This gear turns a small drive through a right angle and passes it on to a parallel axis. Datum: its own axis where the motor's axis crosses it; z along the gear's axis.

- Runs on a fixed 2 mm steel pin, at up to 1,612 rpm.
- Motor pinion: 9 teeth, module 0.5, 20°, shifted +0.4, tip radius 2.9, root 1.75, lying from 4.9 mm outward. Ratio 9:24.
- Driven gear 11.25 mm away: 28 teeth, shifted -0.1, tip radius 7.55, z -6.7 to -4.6. Ratio 17:28. Above it rises a hub of 3.8 mm radius.
- Housing: thrust face at z -6.8, with a spigot round the pin up to z -5.2, 4.8 mm across at its foot and narrowing 3° a side.
- Another gear on the same pin starts at z 3.4 and needs support from below.
- Torque: 5.3 mN m at stall.
- Quantity: 100,000 a year.

One acetal moulding carries the crown teeth, the 17-tooth pinion below them and a tube above.

The crown teeth take the flanks of the rack that the motor pinion rolls on at each radius, so their shape changes from the inner end to the outer. They run from 5.75 to 7.1 mm. Going further out would hit the neighbour's hub: the rim at 7.18 mm plus 3.8 mm leaves 0.27 mm of the 11.25.

The pinion is 2.5 mm tall and covers its mate's full 2.1 mm. At stall it carries 5.3 / 4.25 = 1.2 N. A recess in its underside clears the spigot and leaves 0.9 mm of wall under the teeth, above its lead-in.

The 4.4 mm tube rises to z 3.3 and carries the next gear with 0.1 mm of float. It passes well inside the motor pinion's end. The bore is 2.1 mm, for free running on the pin. The mould parts at the back of the disc, so both sets of teeth pull straight out.

CAD program (CadQuery, mm):

```python
"""Crown gear."""

from math import acos, cos, degrees, pi, radians, sin, tan
import cadquery as cq


class Gear:
    def __init__(self, teeth, shift, tip_r, root_r):
        self.teeth, self.shift, self.tip_r, self.root_r = teeth, shift, tip_r, root_r


DRAFT = 1
PIN_RUN = 0.1
MODULE, PRESSURE_ANGLE, THINNING, ROOT_ROUND = 0.5, 20, 0.04, 0.15
MOTOR_PINION, CROWN_TEETH = Gear(9, 0.4, 2.9, 1.75), 24
CROWN_PINION = Gear(17, 0.1, 4.85, 3.55)
PIN_D = 2
INNER_THRUST = -6.8
END_FLOAT = 0.1
STACK_BOTTOM = INNER_THRUST + END_FLOAT
SPIGOT_D = 4.8
SPIGOT_TOP = -5.2
SPIGOT_PLAY = 0.5
RECESS_TOP = SPIGOT_TOP + 0.3
CROWN_BACK, CROWN_ROOT, CROWN_TIP, CROWN_LAND = -4.2, -3, -1.85, 0.15
CROWN_RADII = (5.75, 6.1, 6.5, 7.1)  # the teeth's sections, from their inner end to their outer; the rim passes the idler's hub by 0.3
SECOND_BOTTOM = 3.4


def post(d, z0, z1, draft=0):
    """A round post along z, d across at z0 and narrowing up toward z1 by the draft."""
    if not draft:
        return cq.Workplane("XY", origin=(0, 0, z0)).circle(d / 2).extrude(z1 - z0)
    far = d / 2 - (z1 - z0) * tan(radians(draft))
    return cq.Workplane(obj=cq.Solid.makeCone(d / 2, far, z1 - z0, pnt=cq.Vector(0, 0, z0)))


def funnel(d, z, size=0.3):
    """The lead-in of a hole that starts at z and runs up."""
    return post(d + 2 * size, z, z + size, 45)


def base_radius(gear):
    return MODULE * gear.teeth / 2 * cos(radians(PRESSURE_ANGLE))


def half_tooth(gear, r):
    """Half the angle, in radians, that an involute tooth fills at a radius."""
    angle, involute = radians(PRESSURE_ANGLE), lambda a: tan(a) - a
    thickness = MODULE * (pi / 2 + 2 * gear.shift * tan(angle)) - THINNING
    return thickness / (MODULE * gear.teeth) + involute(angle) - involute(acos(min(base_radius(gear) / r, 1)))


def spur(gear, z, tooth_at=0):
    """An involute gear's outline with round roots at height z; a tooth lies at the given angle."""
    step, toe_r = 360 / gear.teeth, gear.root_r + ROOT_ROUND
    foot_r = max(base_radius(gear), toe_r)
    mid_r = (2 * foot_r + gear.tip_r) / 3
    half = lambda r: degrees(half_tooth(gear, r))
    polar = lambda r, a: (r * cos(radians(a)), r * sin(radians(a)))
    outline = cq.Workplane("XY", origin=(0, 0, z)).moveTo(*polar(toe_r, tooth_at - half(foot_r)))
    for k in range(gear.teeth):
        a = tooth_at + k * step
        if toe_r < foot_r:
            outline = outline.lineTo(*polar(foot_r, a - half(foot_r)))
        outline = (
            outline.threePointArc(polar(mid_r, a - half(mid_r)), polar(gear.tip_r, a - half(gear.tip_r)))
            .lineTo(*polar(gear.tip_r, a + half(gear.tip_r)))
            .threePointArc(polar(mid_r, a + half(mid_r)), polar(foot_r, a + half(foot_r)))
        )
        if toe_r < foot_r:
            outline = outline.lineTo(*polar(toe_r, a + half(foot_r)))
        outline = outline.threePointArc(polar(gear.root_r, a + step / 2), polar(toe_r, a + step - half(foot_r)))
    return outline.close()


def crown_section(radius):
    """A crown tooth's corners at a radius: those of the rack that the motor pinion rolls on there."""
    roll_r = radius * MOTOR_PINION.teeth / CROWN_TEETH
    slope = tan(acos(base_radius(MOTOR_PINION) / roll_r))
    half = pi * radius / CROWN_TEETH - roll_r * half_tooth(MOTOR_PINION, roll_r) - THINNING
    tip = min(CROWN_TIP, (half - CROWN_LAND / 2) / slope - roll_r)
    return [(way * (half - (z + roll_r) * slope), z) for way, z in ((-1, CROWN_ROOT), (1, CROWN_ROOT), (1, tip), (-1, tip))]


def spigot_recess(gear):
    """In a gear's underside; it stands clear of the spigot once the gear runs on its axle."""
    return gear.cut(post(SPIGOT_D + SPIGOT_PLAY, STACK_BOTTOM, RECESS_TOP, 3)).cut(
        funnel(SPIGOT_D + SPIGOT_PLAY - 0.03, STACK_BOTTOM)
    )


sections = [
    cq.Wire.makePolygon([cq.Vector(radius, y, z) for y, z in crown_section(radius)], close=True)
    for radius in CROWN_RADII
]
tooth = cq.Solid.makeLoft(sections, True)
teeth = (
    cq.Workplane("XY")
    .polarArray(0, 180 / CROWN_TEETH, 360, CROWN_TEETH)
    .eachpoint(lambda loc: tooth.moved(loc))
)

gear = (
    spur(CROWN_PINION, STACK_BOTTOM, tooth_at=180)
    .extrude(CROWN_BACK - STACK_BOTTOM)
    .union(post(2 * CROWN_RADII[-1] + 0.15, CROWN_BACK, CROWN_ROOT))
    .union(teeth)
    .union(post(PIN_D + 2.4, CROWN_ROOT, SECOND_BOTTOM - END_FLOAT, DRAFT))
    .union(post(PIN_D + 3.2, CROWN_ROOT, CROWN_ROOT + 0.5, 45))
)
gear = (
    spigot_recess(gear)
    .cut(post(PIN_D + PIN_RUN, RECESS_TOP, SECOND_BOTTOM))
    .cut(funnel(PIN_D + PIN_RUN, RECESS_TOP))
)

result = gear
```
